When a fan tray slides up into a motor drive's air duct, each fan's plug must find its contacts blind. The socket holds those contacts and links them to a board outside the duct.

- Datum: centre of a window in the duct's front wall, on the wall's outer face; y back into the duct, z up.
- Window: 11.8 mm square, in a wall 4 mm thick with its insulating film. It must be closed against dust. At the right-hand window, seen from the drive's front, the film ends 5.2 mm to the right of the datum, and the wall beyond is bare.
- Board: rear face at y = -13.
- Contacts: three pins, 0.8 mm square at 2.5 mm pitch. They run back from the board at z = 4.4, turn down at y = 21.5 and end at z = -3.6.
- Plug: 8.2 x 4.4 mm, rising along y = 21.5 until its end is at z = 2.4. Its thrust must not fall on the solder joints alone.
- Room in the duct: 12.6 mm wide, back to y = 27.5, down to z = -6.
- Two a drive, 40,000 a year.

The plug comes from below while the board stands in front of the wall, so the socket is an arm through the window, with a downward shroud at its end. It is moulded over the three pins, which fixes their places and leaves no gaps for dust. PBT-GF30 V0 holds its size and stands the short heat of soldering.

The arm is 11.2 mm square where it passes the window. A flange 14.2 mm square lies on the wall's outer face and closes the rest. At the right-hand window this takes a wider film: the brief's film ends 0.7 mm short of the window's right edge, which would leave the flange 0.5 mm off the bare wall on that side and let dust in. The film's designer is therefore asked to widen it there by 2.8 mm, over the flange's whole height. It then reaches 8 mm to the right of the datum, past the flange's edge at 7.1 mm, and the same socket fits both windows. The plug pushes up 21.5 mm behind that face and tries to tilt the arm; the flange's lower edge then bears on the wall and relieves the solder joints.

The pins run in a roof 2.4 mm thick, with 0.8 mm of plastic above and below them. The shroud is 8.4 x 4.6 mm inside, 0.1 mm a side over the plug, and a 0.7 mm chamfer leads the plug in. It reaches 2 mm below the pins' tips and protects them. Two pockets keep the arm's walls at about 1.4 mm.

The model, in FreeCAD:

```python
"""Fan socket. Moulded over three pins. It stands on the back of the power board; its flange closes the window in the deck, which is the duct's front wall, and takes the plug's thrust. The brief's datum lies at (0, -83.5, 57.6)"""

import math
import FreeCAD as App
import Part
from FreeCAD import Vector

PLAY = 0.3
RIB_DRAFT = 0.5
ROOT_R = 0.8
SMALL_R = 0.5
EDGE_BREAK = 0.3
DECK_Y = (-79.5, -83)
MODULE_HIGH = 17
SLEEVE_FLANGE = 1.2
FAN_SOCKET_AT, FAN_PLUG_Y = ((-67.3, 62), (67.3, 62), (39, 141)), -62          # (x, z) of the pins in the drive's three fan sockets, of which the first two are this part, drawn at x = 0; and the plug's middle in y
FAN_PIN, FAN_PIN_X, FAN_PIN_BEND, FAN_PIN_TIP = 0.8, (-2.5, 0, 2.5), 0.8, 54
LEAD_IN = 0.7
SOCKET_SIZE = (11.2, 7.4)
SOCKET_Z = (52, 63.2)
SOCKET_WALL = 1.4
SOCKET_ROOF = 2.4
SOCKET_WINDOW = (SOCKET_SIZE[0] + 2 * PLAY, SOCKET_Z[1] - SOCKET_Z[0] + 2 * PLAY)
POWER_Y = (DECK_Y[0] - MODULE_HIGH, DECK_Y[0] - MODULE_HIGH - 2)
SHEET_THICK = 0.5
SHEET_FACE = DECK_Y[1] - SHEET_THICK
LEAD_TAIL = 3.5


def about(middle, size):
    return middle - size / 2, middle + size / 2


def mid(span):
    return sum(span) / 2


def lean(depth, angle):
    return abs(depth) * math.tan(math.radians(angle))


def patch(u, v, r, z):
    """A rectangle over two spans, with a corner radius."""
    centres = [(u[1] - r, v[1] - r), (u[0] + r, v[1] - r), (u[0] + r, v[0] + r), (u[1] - r, v[0] + r)]
    arcs = [Part.makeCircle(r, Vector(x, y, z), Vector(0, 0, 1), 90 * k, 90 * (k + 1))
            for k, (x, y) in enumerate(centres)]
    edges = []
    for arc, following in zip(arcs, arcs[1:] + arcs[:1]):
        edges += [arc, Part.makeLine(arc.Vertexes[-1].Point, following.Vertexes[0].Point)]
    return Part.Wire(edges)


def extrude_to(u, v, r, start, level, angle):
    """Extrudes a patch from start up to that level. A positive draft angle narrows it on the way; its flanks stay planes and cones."""
    d = lean(level - start, angle)
    end = patch((u[0] + d, u[1] - d), (v[0] + d, v[1] - d), r - d, level)
    return Part.makeLoft([patch(u, v, r, start), end], True, True)


def lying_at(edges, level):
    """The edges that lie wholly at that height."""
    return [e for e in edges if abs(e.CenterOfMass.z - level) < 0.001
            and all(abs(corner.Z - level) < 0.001 for corner in e.Vertexes)]


def make_fan_pin():
    """Leads from the power board through the deck, and points down the duct"""
    x, tail = -FAN_PIN / 2, POWER_Y[0] - LEAD_TAIL
    inner, outer = FAN_PIN_BEND, FAN_PIN_BEND + FAN_PIN
    y = FAN_PLUG_Y - FAN_PIN / 2 - inner
    z = FAN_SOCKET_AT[0][1] - FAN_PIN / 2 - inner

    def bend(r):
        s = r * math.sqrt(0.5)
        return Part.Arc(Vector(x, y, z + r), Vector(x, y + s, z + s), Vector(x, y + r, z)).toShape()

    tip = Part.makePolygon([Vector(x, y + outer, z), Vector(x, y + outer, FAN_PIN_TIP),
                            Vector(x, y + inner, FAN_PIN_TIP), Vector(x, y + inner, z)])
    lead = Part.makePolygon([Vector(x, y, z + inner), Vector(x, tail, z + inner),
                             Vector(x, tail, z + outer), Vector(x, y, z + outer)])
    section = Part.Wire([bend(outer)] + tip.Edges + [bend(inner)] + lead.Edges)
    return Part.Face(section).extrude(Vector(FAN_PIN, 0, 0))


def socket_hollows():
    """The shroud that the plug enters, and a pocket in the stem on each side of the flange."""
    wide, deep = (size - 2 * SOCKET_WALL for size in SOCKET_SIZE)
    shroud, roof = about(FAN_PLUG_Y, deep), SOCKET_Z[1] - SOCKET_ROOF
    hollows = []
    for span in ((POWER_Y[0] + SOCKET_WALL, SHEET_FACE - SOCKET_WALL), (SHEET_FACE, shroud[0] - SOCKET_WALL), shroud):
        hollow = extrude_to(about(0, wide), span, SMALL_R, roof, SOCKET_Z[0], -RIB_DRAFT)
        hollows.append(hollow.makeFillet(EDGE_BREAK, lying_at(hollow.Edges, roof)))
    return hollows


level, pin = FAN_SOCKET_AT[0][1], make_fan_pin()
lower, upper = [extrude_to(about(0, SOCKET_SIZE[0]), (POWER_Y[0], FAN_PLUG_Y + SOCKET_SIZE[1] / 2), SMALL_R, level, end, RIB_DRAFT)
                for end in SOCKET_Z]

width, height = [size + 2 * SLEEVE_FLANGE for size in SOCKET_WINDOW]
flange = Part.makeBox(width, SOCKET_WALL, height,
                      Vector(-width / 2, SHEET_FACE - SOCKET_WALL, mid(SOCKET_Z) - height / 2))
flange = flange.makeFillet(ROOT_R + SLEEVE_FLANGE, [e for e in flange.Edges if abs(e.Length - SOCKET_WALL) < 0.001])

socket = lower.fuse(upper).removeSplitter().fuse(flange).removeSplitter()
socket = socket.cut(socket_hollows()).removeSplitter()

# lead-in around the mouth of the shroud
near, far = about(FAN_PLUG_Y, SOCKET_SIZE[1] - SOCKET_WALL)
mouth = [e for e in lying_at(socket.Edges, SOCKET_Z[0]) if near < e.CenterOfMass.y < far]
socket = socket.makeChamfer(LEAD_IN, mouth)

socket = socket.cut([pin.translated(Vector(x, 0, 0)) for x in FAN_PIN_X])

result = socket
Part.show(result)
```
